Large discs and flanges are to be held by their rims in a 152 mm scroll chuck. This jaw works in guide 1, with two partners at 120°.
- Work: 60 to 140 mm in outside diameter, seated flat, parallel to the chuck's face.
- The scroll moves the jaw 6.7 mm inward and 20 mm outward from its zero position. Radii below are from the chuck's axis at zero; heights are from its back face.
- Scroll: face at 51 mm; grooves 3 deep, 4.2 wide and 8 apart, one centred at radius 37.5. Wall radii run from 32 to 59 mm.
- Guide: width 20 from height 67 to the chuck's face at 74; 12 between ribs from 57 to 67; 20.6 from 45 to 57.
- Grip: 8.5 kN on each jaw.
- Yearly need: 600. Expect chips and coolant.

The travel of 26.7 mm changes the gripped diameter by only 53 mm, but the work spans 80. The jaw therefore has two steps that face inward. They cover 55 to 108 and 107 to 160 mm.

Their faces are arcs of 54 and 80 mm radius, the work's radius with the jaw fully out. Smaller work touches along the middle of the arc. Treads 10.5 and 21 mm above the chuck's face seat the work flat. Each face has two grooves for bite and a relief at its root.

It is milled from 16MnCr5 and case-hardened for hard faces on a tough core; the guides are then ground. The body is 19.96 mm wide, with side grooves 10.04 high for the ribs, so it slides with 0.04 mm of play.

Seven crescent teeth, 30 mm convex and 62 mm concave, clear every curve of the scroll. At 2.9 mm high they stay off the groove's floor.

The model, in OpenSCAD:

```openscad
// Outside jaw 1.

$fn = 360;

CHUCK_D = 6 * 25.4;
CHUCK_L = 74;
JAW_W = 20;
RIB_GAP = 12;
RIB_FRONT = 67;
RIB_BACK = 57;
JAW_PLAY = 0.04;
JAW_WEB = RIB_GAP - 0.6;
JAW_TIP = 8;
JAW_END = 74;
JAW_LAND = 4.5;
JAW_STEP = 10.5;
JAW_OPEN = 20;
OUTSIDE_RISERS = [54, 80];  // the steps' radii with the jaw wound fully out: they grip diameters of 55 to 160
SERRATION_W = 1.2;
SERRATION_DEPTH = 0.8;
SERRATIONS = [2.5, 6];
STEP_CHAMFER = 1.2;
RELIEF_W = 4;
RELIEF_DEPTH = 1;
SCROLL_FACE = 51;
SPIRAL_R = 33.5;
SPIRAL_PITCH = 8;
JAW_SOLE = SCROLL_FACE + 0.2;
JAW_TOOTH = 4;
TOOTH_H = 2.9;
TOOTH_CONVEX = 30;
TOOTH_CONCAVE = 62;

number = 1;
jaw_top = CHUCK_L + 3 * JAW_STEP;
eps = 0.01;

// Crescents that fit every turn of the spiral; each jaw's lie a third of the pitch further out.
module jaw_teeth(number) {
    aside = SPIRAL_PITCH / 2 / PI;
    intersection() {
        jaw_outline();
        for (k = [0:6]) {
            x = SPIRAL_R + SPIRAL_PITCH * ((number - 1) / 3 + k - 2.5);
            difference() {
                translate([x + JAW_TOOTH / 2 - TOOTH_CONVEX, aside])
                    circle(TOOTH_CONVEX);
                translate([x - JAW_TOOTH / 2 - TOOTH_CONCAVE, aside])
                    circle(TOOTH_CONCAVE);
            }
        }
    }
}

module jaw_outline() {
    half = (JAW_W - JAW_PLAY) / 2;
    land = JAW_LAND / 2;
    cheek = JAW_TIP + (half - land) * tan(30);
    polygon([[JAW_TIP, -land], [cheek, -half], [JAW_END, -half],
             [JAW_END, half], [cheek, half], [JAW_TIP, land]]);
}

// Half section of the space in front of a step: (depth in front of the riser, height above the tread)
teeth = [for (z = SERRATIONS) each
    [[0, z], [-SERRATION_DEPTH, z], [-SERRATION_DEPTH, z + SERRATION_W], [0, z + SERRATION_W]]];
step = concat(
    [[50, 0], [RELIEF_W, 0], [RELIEF_W, -RELIEF_DEPTH], [0, -RELIEF_DEPTH]],
    teeth,
    [[0, JAW_STEP - STEP_CHAMFER], [-STEP_CHAMFER, JAW_STEP],
     [-STEP_CHAMFER, 3 * JAW_STEP], [50, 3 * JAW_STEP]]);

module step_cut(riser, tread) {
    translate([-JAW_OPEN, 0, 0])
        rotate_extrude()
            polygon([for (p = step) [riser - p[0], tread + p[1]]]);
}

difference() {
    translate([0, 0, JAW_SOLE])
        linear_extrude(jaw_top - JAW_SOLE)
            jaw_outline();

    // serrated steps, relieved at the root
    for (k = [0:1])
        step_cut(OUTSIDE_RISERS[k], CHUCK_L + (k + 1) * JAW_STEP);

    // chamfer along the top of the outer end
    rotate([90, 0, 0])
        linear_extrude(JAW_W + 2, center = true)
            polygon([[JAW_END - STEP_CHAMFER - eps, jaw_top + eps],
                     [JAW_END + eps, jaw_top - STEP_CHAMFER - eps],
                     [JAW_END + eps, jaw_top + eps]]);

    // grip notch
    translate([JAW_TIP - SERRATION_DEPTH, -JAW_W / 2, CHUCK_L + 6])
        cube([2 * SERRATION_DEPTH, JAW_W, SERRATION_W]);

    // grooves for the ribs
    for (side = [-1, 1])
        translate([0, side * JAW_W / 2, (RIB_FRONT + RIB_BACK) / 2])
            cube([CHUCK_D, JAW_W - JAW_WEB, RIB_FRONT - RIB_BACK + JAW_PLAY], center = true);
}

translate([0, 0, JAW_SOLE - TOOTH_H])
    linear_extrude(TOOTH_H + eps)
        jaw_teeth(number);
```
